Inside a slim robot arm link, a short intermediate shaft passes torque from a clutch gear to a joint's wheel. The same shaft serves two joints, so 100 are needed a year. Heights in mm from the clutch gear's lower face.

- Slip clutch at 0 to 3: spring ring, 6 inside. It slips at 0.5 N m, the most the shaft carries. It is pressed on from above against a stop.
- Joint wheels at -3.8 to -0.3: module 0.5, 20 degrees, profile shift -0.4. They have 58 teeth at 18 mm centres, or 42 teeth at 14 mm.
- Upper bearing: bronze bush, 3.02 bore, from 3.2 to 5.7, in a blind seat whose nylon floor is at 5.7.
- Lower bearing: reamed hole in nylon, 3.03 across, from -4.2 to -7.2.
- The shaft must float axially by no more than 0.3. It is greased for life.

Both wheels give the same pinion: 2 x 18 / 0.5 - 58 = 14 teeth, and 2 x 14 / 0.5 - 42 = 14. A +0.4 shift matches the wheels and thickens the small teeth at their roots.

The teeth are cut on the shaft itself, from -3.6 to 0, so that no separate pinion has to be fixed to it. Their upper face is the clutch's stop. At slip the tooth force is 0.5 / 0.0035 = 143 N, and over 3.3 mm of shared width 143 / (3.3 x 0.5 x 0.38) = 228 MPa. A plain tempered steel would bear that. The flanks are worse off: 152 N square to them, with curvatures that add up to 1.11 per mm at the smaller wheel, press with 0.418 x sqrt(152 x 210000 x 1.11 / 3.3) = 1370 MPa. That calls for 42CrMo4, hardened to 52 HRC.

The journals are 2.98 mm across and 2.6 mm long. The lower one takes about 110 N, which bends it at its root with 110 x 1.35 / 2.6 = 57 MPa. A 5 mm collar and the upper journal's tip, which meets the floor of the bush's seat, limit the float to 0.1 mm. The end of the 6 mm clutch seat stays 0.1 mm or more off the bush. The seat and journals are ground after hardening.

The part in CadQuery (millimetres):

```python
"""Lay shaft. Its teeth lie under z = 0, and the seat of the lay gear's clutch above."""

import math
import cadquery as cq

TIGHT = 0.02  # the journals are so much under AXLE_D
END_PLAY = 0.2
FINE_LEAD_IN = 0.3
FINE_MODULE, FINE_SHIFT, FINE_BACKLASH, WHEEL_T, LUG_WHEEL_T, GEAR_ROOM = 0.5, 0.4, 0.04, 3, 3.5, 0.3
LAY_TEETH = 14
JOURNAL_L = 2.6
LAY_COLLAR = 5
CLUTCH = (6, 7, 0.5)
AXLE_D = 3
ARM_BUSH_L = 2.5
LUG_Y = (-4.4, 0.6)
LID_Y = 0.2


def polar(radius, angle, centre=(0, 0)):
    return centre[0] + radius * math.cos(math.radians(angle)), centre[1] + radius * math.sin(math.radians(angle))


def involute_outline(module, teeth, shift=0.0, backlash=0.0, pressure=20):
    """A spur gear's outline, with a tooth centred on +x."""
    pitch_r, alpha = module * teeth / 2, math.radians(pressure)
    base_r, tip_r, root_r = pitch_r * math.cos(alpha), pitch_r + module * (1 + shift), pitch_r - module * (1.25 - shift)
    half_tooth = (module * (math.pi / 2 + 2 * shift * math.tan(alpha)) - backlash) / (2 * pitch_r) + math.tan(alpha) - alpha

    def flank(radius, tooth, side):
        roll = math.acos(min(base_r / radius, 1))
        return polar(radius, 360 * tooth / teeth + side * math.degrees(half_tooth - math.tan(roll) + roll))

    start_r = max(base_r, root_r)
    radii = [start_r + (tip_r - start_r) * share for share in (0, 0.1, 0.35, 0.65, 1)]
    outline = cq.Workplane("XY").moveTo(*flank(root_r, 0, -1))
    for tooth in range(teeth):
        if root_r < base_r:
            outline = outline.lineTo(*flank(base_r, tooth, -1))
        outline = (
            outline.spline([flank(radius, tooth, -1) for radius in radii[1:]], includeCurrent=True)
            .threePointArc(polar(tip_r, 360 * tooth / teeth), flank(tip_r, tooth, 1))
            .spline([flank(radius, tooth, 1) for radius in radii[-2::-1]], includeCurrent=True)
        )
        if root_r < base_r:
            outline = outline.lineTo(*flank(root_r, tooth, 1))
        outline = outline.threePointArc(polar(root_r, 360 * (tooth + 0.5) / teeth), flank(root_r, tooth + 1, -1))
    return outline.close()


def turned(profile):
    """A body of revolution through points (radius, height)."""
    return cq.Workplane("XZ").polyline(profile).close().revolve(360, (0, 0, 0), (0, 1, 0))


def steps_profile(*steps):
    """The end of a shaft from its tip down: steps of (diameter, from z, to z), each with a lead-in at its from."""
    return [at for diameter, tip, root in steps
            for at in ((diameter / 2 - FINE_LEAD_IN, tip), (diameter / 2, tip + math.copysign(FINE_LEAD_IN, root - tip)), (diameter / 2, root))]


JOURNAL_D = AXLE_D - TIGHT
LAY_Y = LUG_Y[1] + LUG_WHEEL_T + GEAR_ROOM  # the clutch gear's lower face (z = 0 of the shaft), from the link's middle
LID_FLOOR = LAY_Y + WHEEL_T + END_PLAY  # the upper bush's lower face, also from the link's middle
LAY_T, LAY_FOOT = LAY_Y - LUG_Y[1] - END_PLAY, LID_Y + END_PLAY / 2 - LAY_Y
LAY_SEAT_END = LID_FLOOR + ARM_BUSH_L - JOURNAL_L - LAY_Y
LAY_PROFILES = (steps_profile((JOURNAL_D, LAY_SEAT_END + JOURNAL_L, LAY_SEAT_END), (CLUTCH[0], LAY_SEAT_END, 0)),
                steps_profile((JOURNAL_D, LAY_FOOT - JOURNAL_L, LAY_FOOT), (LAY_COLLAR, LAY_FOOT, -LAY_T)))

shaft = involute_outline(FINE_MODULE, LAY_TEETH, FINE_SHIFT, FINE_BACKLASH).extrude(-LAY_T)
for profile in LAY_PROFILES:
    shaft = shaft.union(turned([(0, profile[0][1]), *profile, (0, profile[-1][1])]))

result = shaft
```
